- Purpose: hold a drone's 40 g autopilot on soft mounts above a power board.
- Datum: the centre of the board stack.
- Below: four M3 standoffs on a 30.5 mm square, 5.5 mm across flats, screwed from above.
- Above: four gel mounts on a 64 x 30 mm pattern, the long side fore and aft. Each has a 6 mm long M3 stud that takes a nut from below, and a stiffness of 0.47 N/mm.
- The mounts must do the springing: the part should be far stiffer than they are.
- It goes in through a hatch opening 105 mm long and 74 mm wide at its narrow end.
- It should not conduct, since the live power board lies 20 mm below.
- 40 a year, inside a ventilated fuselage at up to 45 °C.

Two hole patterns and a live board below call for a flat insulating plate. I rout it from 2 mm phenolic laminate, which needs no tooling at 40 a year.

The gel mounts stand 16.75 mm outside the standoffs, so each end of the plate is a short cantilever. With 41.5 mm of width and a modulus of about 7 GPa, its stiffness is 3 x 7,000 x 27.7 / 16.75³ = 124 N/mm. The two mounts on it have 0.94 N/mm together, so the plate hardly takes part in the springing.

The outline is 75 x 41.5 mm with 4 mm corners. That leaves 5.5 mm or a little more from every hole's centre to the edge, and the plate passes the hatch flat. All eight holes are 3.4 mm, clearance for M3. A 20 mm hole in the middle takes out some weight.

CAD program (build123d, mm):

```python
"""Autopilot deck."""

from build123d import *

CUT = Mode.SUBTRACT
SHELF_T = 2
STACK_PITCH = 30.5
DAMPER_PITCH = (64, 30)
CLEAR = {2: 2.4, 2.5: 2.9, 3: 3.4, 4: 4.5, 5: 5.3}


def about(middle, size):
    return (middle - size / 2, middle + size / 2)


def corners(pitch, middle=(0, 0)):
    return [(x, y) for x in about(middle[0], pitch[0]) for y in about(middle[1], pitch[1])]


with BuildPart() as deck:
    with BuildSketch():
        RectangleRounded(DAMPER_PITCH[0] + 11, STACK_PITCH + 11, 4)
        Circle(10, mode=CUT)
        with Locations(*corners((STACK_PITCH, STACK_PITCH)), *corners(DAMPER_PITCH)):
            Circle(CLEAR[3] / 2, mode=CUT)
    extrude(amount=SHELF_T)

result = deck.part
```
